- Sits between a lithium pouch cell and the circuit board above it in a small toy drone, and stops the 6.2 g cell from rattling or hitting the board in 1 m falls.
- Datum: the toy's upright axis, at the cell's top face. The pouch is 25 x 18 mm, its middle 1 mm off the axis lengthwise, and the board's underside lies 1.1 mm above it.
- The cell may swell by about 0.5 mm over its life and must not be pressed hard.
- Three solder joints stick out of the board on the axis, in a row 2.54 mm long. They must not press on the foil.
- The cell goes in first, then this part, then the board from above. It must not shift meanwhile.
- 200,000 a year.

A gap of 1.1 mm that shrinks as the cell ages calls for something soft that starts thicker than the gap. Foam of 1.6 mm is squeezed by about 30 % when the board goes on, enough to hold the cell still. If the cell swells by 0.5 mm the foam still has 0.6 mm left.

It is self-adhesive, so it stays on the cell while the board is lowered. At 16 x 14 mm it stays inside the pouch's outline, with at least 3.5 mm to spare at the ends and 2 mm at the sides.

A 6 mm hole in the middle clears the solder joints, so the foam does not push them or carry their points to the foil. Joints about 1 mm wide reach 1.8 mm from the axis and leave 1.2 mm to the hole's edge, so the pad must be placed within 1 mm of the axis, not by the pouch's middle.

In the hole only the gap keeps the joints off the foil: 1.1 mm at first, 0.6 mm once the cell has swollen, and less in a fall. Legs that stand out by the usual 1 mm or more would press on the foil. The board's designer is therefore asked to have them cropped flush with the board's underside before they are soldered, and to let the solder stand out by 0.3 mm at most. That leaves 0.8 mm between solder and foil at first and 0.3 mm once the cell has swollen, again less in a fall. The corners are rounded to 1.5 mm. A steel-rule die cuts outline and hole from strip in one stroke.

The part in FreeCAD (millimetres):

```python
"""Cell pad. Foam, at its free thickness; cell and board squeeze it by 30 %. Its hole clears the board's three solder joints."""

import FreeCAD as App
import Part
from FreeCAD import Vector

PAD = (16, 14, 1.6)
PAD_CORNER = 1.5
PAD_HOLE = 6  # the solder over it stands out of the board by 0.3 at most

pad = Part.makeBox(PAD[0], PAD[1], PAD[2], Vector(-PAD[0] / 2, -PAD[1] / 2, 0))
corners = [e for e in pad.Edges if abs(e.CenterOfMass.z - PAD[2] / 2) < 1e-6]
pad = pad.makeFillet(PAD_CORNER, corners)
pad = pad.cut(Part.makeCylinder(PAD_HOLE / 2, PAD[2] + 2, Vector(0, 0, -1)))

result = pad
Part.show(result)
```
